The chassis of a farm truck is built from steel box rails that are hosed down daily and stand in silage juice. Their open ends have to be shut for good.

- Rail section: 63.5 mm wide, 127 mm high, 4.76 mm wall, outer corners of 9.5 mm radius, ends cut square.
- The closure lies on the end face and must not stand out past the rail's outer faces, joint included.
- It carries no load beyond knocks from stones and boots.
- It must keep water out of the rail.
- The same piece has to serve all eight rail ends of a truck: 480 a year.

All this piece has to do is cover the hole and leave room for a tight joint. I laser-cut it from 2.66 mm S235 sheet, which welds readily to the rail and is stiff enough for knocks.

The outline is 58.7 x 122.2 mm, one wall thickness less than the rail each way. Its edge therefore runs along the middle of the rail's wall and leaves a ledge 2.4 mm wide all round. A fillet weld sits in that corner without standing proud of the rail.

The corners have a radius of 7.1 mm, which is the rail's 9.5 less the ledge, so the weld keeps the same width round the bends. There are no holes, folds or handed edges, and any cap fits any end either way up.

The model, in FreeCAD:

```python
"""Frame cap."""

import FreeCAD as App
import Part
from FreeCAD import Vector

SHEET = 2.66
RAIL_BOX = (63.5, 127, 4.76)

size = RAIL_BOX

width, height, wall = size
cap = Part.makeBox(
    SHEET,
    width - wall,
    height - wall,
    Vector(-SHEET / 2, (wall - width) / 2, (wall - height) / 2),
)
corners = [e for e in cap.Edges if e.BoundBox.XLength > SHEET / 2]
cap = cap.makeFillet(1.5 * wall, corners)

result = cap
Part.show(result)
```
